Between a drone's motor and the shell below it, a cover must close the gap round the motor's foot yet let air reach the motor. Heights count from the arm's axis, lengths from the motor's. The shell's rim is at +44: flats at 82 ahead (76 wide), 81 to each side and 104 behind (88 wide). The top of the motor plate is at +46, with 4 mm holes at 31 ahead and 53 aside, and at 50 behind and 39 aside, where 3.5 mm tapping screws from below reach up to +56. The motor's foot is 80 mm across; above it, at +61, lies a 140 mm disc with air slots between 42 and 58 mm radius. Outdoors, either way up, 360 a year.

The cover continues the shell's outline at +44 and draws in to 74 mm ahead and 73 mm aside at +60, which leaves 1 mm under the motor's disc. That taper also frees it from a simple two-part mould, which 360 a year justify. Glass-filled PA6 keeps its shape near a warm motor; roof and walls are about 2.5 mm.

The round mouth is 104 mm across. It leaves a 12 mm ring round the 80 mm foot, through which air reaches the disc's slots.

Four 7 mm bosses stand on the motor plate at +46. Their pilots, tapered for the mould from 2.9 mm at the plate to 2.5 mm at the blind end, take 10 mm of each tapping screw. The screws so pull the cover onto the plate and need no hole in its top. Core and bosses release the same way, without slides.

The part in FreeCAD (millimetres):

```python
"""Pod collar. Closes the pod under the motor."""

import math
import FreeCAD as App
import Part
from FreeCAD import Vector

TAPPING_PILOT = 2.8
MOUNT_TOP = 34
MOTOR_PLATE_T = 12  # keeps the motor's nodding above the blades' passing frequency
FOOT_Z = MOUNT_TOP + MOTOR_PLATE_T
POD_WALL, POD_SEAM, POD_TOP, POD_MOUTH, DRAFT = 2.5, 44, 60, 104, 1
COLLAR_ROWS = [(POD_SEAM, 82, 38, 81, 33, -38, -104, 44, 44), (52, 80, 36, 79, 32, -37, -102, 43, 44), (POD_TOP, 74, 32, 73, 29, -35, -97, 39, 42)]
POD_EDGE = 9  # radius at the nose and tail facets
POD_SCREWS = [(x, sy * y) for x, y in ((31, 53), (-50, 39)) for sy in (-1, 1)]
BOSS_D = 7


def pod_section(row, inset):
    z, nose, nose_half, beam, front, rear, tail, tail_half, r = row
    half = [(nose - inset, nose_half - inset / 2), (front - inset / 2, beam - inset), (rear + inset / 4, beam - inset), (tail + inset, tail_half - inset * 0.6)]
    points = [Vector(x, y, z) for x, y in half + [(x, -y) for x, y in half[::-1]]]
    side, edge = r - inset / 2, POD_EDGE - inset / 4
    radii = [edge, side, side, edge, edge, side, side, edge]

    arcs = []
    for i, (corner, radius) in enumerate(zip(points, radii)):
        back = (points[i - 1] - corner).normalize()
        ahead = (points[(i + 1) % len(points)] - corner).normalize()
        half_angle = back.getAngle(ahead) / 2
        reach = radius / math.tan(half_angle)
        middle = corner + (back + ahead).normalize() * (radius / math.sin(half_angle) - radius)
        arcs.append((corner + back * reach, middle, corner + ahead * reach))

    edges = []
    for i, (start, middle, end) in enumerate(arcs):
        edges.append(Part.Arc(start, middle, end).toShape())
        edges.append(Part.LineSegment(end, arcs[(i + 1) % len(arcs)][0]).toShape())
    return Part.Wire(edges)


def pod_body(inset=0.0, floor=0.0, roof=0.0):
    """The skin of this cover, or one that lies inset inside it."""
    rows = [list(row) for row in COLLAR_ROWS]
    rows[0][0] += floor
    rows[-1][0] += roof
    return Part.makeLoft([pod_section(row, inset) for row in rows], True, False, False, 8)


def drafted(at, d, length, way=-1):
    """A pin from a point, up or down, that widens by the draft."""
    return Part.makeCone(d / 2, d / 2 + length * math.tan(math.radians(DRAFT)), length, Vector(*at), Vector(0, 0, way))


def collar_bosses():
    """They stand on the motor plate and take the pod's screws."""
    height = POD_TOP - FOOT_Z
    return [drafted((x, y, FOOT_Z), BOSS_D, height - 1, 1).cut(drafted((x, y, POD_TOP - POD_WALL - 0.5), TAPPING_PILOT - 0.3, height - POD_WALL)) for x, y in POD_SCREWS]


def collar_room():
    return pod_body(POD_WALL + 0.3, -0.5, -0.5).cut(Part.makeBox(300, 300, 10, Vector(-150, -150, POD_TOP - POD_WALL)))


collar = pod_body().cut(collar_room())
collar = collar.multiFuse(collar_bosses())
collar = collar.cut(Part.makeCylinder(POD_MOUTH / 2, 3 * POD_TOP, Vector(0, 0, -1.5 * POD_TOP)))

result = collar
Part.show(result)
```
